We need 3,000 front plates a year for an oil-sealed vane pump. The plate closes a 100 mm iron bore, 108 mm long, guides the 79.92 mm steel rotor's end face and carries its front bearing.

Datum: the joint face, on the bore's axis. The shaft's axis lies 7.07 mm to the right and 7.07 mm up. Its 20 mm journal runs in a needle cup, 26 × 12 mm, with a 30 × 7 mm shaft seal outside it. The rotor's vane slots pass 17 mm beside the shaft's axis, and their roots must share oil with each other and the bearing.

The body offers four M6 threads on the diagonals and two 5 mm dowels at 0° and 180°, all on a 60.5 mm radius. The plate comes off for vane changes, and the rotor's 0.04 mm gap must return.

A fan turns 28 mm ahead of the joint, in a cowl 168 mm inside. A 12 mm test finger must not reach it from behind. Rotor and vanes see up to 1.5 bar.

Because this plate sets the rotor's position, the bearing seat, joint face and dowel holes are machined in one clamping: any error between seat and holes comes off the rotor's 0.04 mm gap. Two dowel holes of 5.02 mm bring the plate back to the same place after service. The bearing carries at most 0.15 N/mm² × 100 × 108 mm / 2 = 810 N.

It is sand-cast in grey iron, which grows like the iron body and nearly like the steel rotor, and gives a hard, ground face for the rotor to run against.

The plate is 12 mm thick, with a boss that reaches 24 mm to hold cup and seal in line. The cup's seat is 25.98 mm, for a press fit. A relief of 48 mm diameter and 3 mm depth joins the slot roots to the bearing, and leaves 16 mm of the rotor's face to seal outside it.

An O-ring groove lies between bore and dowels. The 155 mm rim is centred on the shaft and leaves 6.5 mm to the cowl, or 10 mm at the two flats that the vise grips. Air passes, a finger does not.

The model, in OpenSCAD:

```openscad
// Front plate.

$fn = 240;
eps = 0.01;

ECCENTRIC = 10;
SEAL_ANGLE = 45;
SX = ECCENTRIC * cos(SEAL_ANGLE);
SZ = ECCENTRIC * sin(SEAL_ANGLE);
CUP_D = 26;
SEAL_D = 30;
SEAL_W = 7;
CUP_SEAT = CUP_D - 0.02;  // 26 N6; a stepped mandrel that lands on the seal's floor sets the cup's depth
LEAD_IN = 0.8;
RELIEF_D = 48;  // lets the oil pass from slot to slot, and to the bearings
RELIEF = 3;
PLATE_D = 155;  // its rim keeps fingers from the fan
PLATE_T = 10;
PLATE_HUB_D = 44;
PLATE_HUB = 24;
PLATE_CIRCLE = 60.5;
PLATE_GROOVE = [52.6, 55.4, 1.5];  // inner radius, outer radius, depth
PLATE_BACK = 12;
PLATE_FLATS = 148;  // the vise holds it by the flats
SPOT_D = 11;
DOWEL_SLIP = 5.02;
PLATE_DOWELS = [0, 180];
PLATE_ANGLES = [45, 135, 225, 315];
SAND_DRAFT = 1.5;
STOCK = 2.5;
SCREW_D = 6.6;
HUB_DRAFT = 5;
HUB_FILLET = 3;

module seal_groove(inner, outer, depth) {
    translate([0, 0, -eps])
        difference() {
            cylinder(r = outer, h = depth + eps);
            translate([0, 0, -eps])
                cylinder(r = inner, h = depth + 3 * eps);
        }
}

module drafted_plate() {
    h = PLATE_BACK + STOCK;
    inset = h * tan(SAND_DRAFT);
    translate([0, 0, -STOCK])
        intersection() {
            cylinder(r1 = PLATE_D / 2, r2 = PLATE_D / 2 - inset, h = h);
            linear_extrude(h, scale = [1, 1 - 2 * inset / PLATE_FLATS])
                square([PLATE_D + 2, PLATE_FLATS], center = true);
        }
}

module hub() {
    r = PLATE_HUB_D / 2;
    top = PLATE_HUB + STOCK;
    // The centre of the fillet at the hub's foot
    fx = r + HUB_FILLET * (1 - sin(HUB_DRAFT)) / cos(HUB_DRAFT);
    fz = PLATE_BACK + HUB_FILLET;
    steps = 24;
    sweep = 90 - HUB_DRAFT;
    rotate_extrude()
        polygon([
            [0, PLATE_BACK - 1],
            [fx, PLATE_BACK - 1],
            for (i = [0:steps])
                let (a = 270 - sweep * i / steps)
                    [fx + HUB_FILLET * cos(a), fz + HUB_FILLET * sin(a)],
            [r - (top - PLATE_BACK) * tan(HUB_DRAFT), top],
            [0, top]
        ]);
}

module plate_casting() {
    translate([SX, SZ, 0]) {
        drafted_plate();
        hub();
    }
}

// The seal's and the cup's mouths have 30 degree chamfers.
module bearing_bore(length) {
    cup = CUP_SEAT / 2;
    seal = SEAL_D / 2;
    floor_z = length - SEAL_W;
    flare = LEAD_IN * tan(30);
    rotate_extrude()
        polygon([
            [0, -eps],
            [RELIEF_D / 2, -eps],
            [RELIEF_D / 2, RELIEF],
            [cup, RELIEF],
            [cup, floor_z - LEAD_IN],
            [cup + flare, floor_z],
            [seal, floor_z],
            [seal, length - LEAD_IN],
            [seal + flare, length],
            [seal + flare, length + eps],
            [0, length + eps]
        ]);
}

difference() {
    intersection() {
        plate_casting();
        cylinder(r = PLATE_D, h = PLATE_HUB);
    }

    for (a = PLATE_ANGLES)
        rotate([0, 0, a])
            translate([PLATE_CIRCLE, 0, 0]) {
                translate([0, 0, PLATE_T])
                    cylinder(d = SPOT_D, h = 5);
                translate([0, 0, -eps])
                    cylinder(d = SCREW_D, h = PLATE_T + 2 * eps);
            }

    seal_groove(PLATE_GROOVE[0], PLATE_GROOVE[1], PLATE_GROOVE[2]);

    translate([SX, SZ, 0])
        bearing_bore(PLATE_HUB);

    for (a = PLATE_DOWELS)
        rotate([0, 0, a])
            translate([PLATE_CIRCLE, 0, -eps])
                cylinder(d = DOWEL_SLIP, h = PLATE_BACK + 2 * eps);
}
```
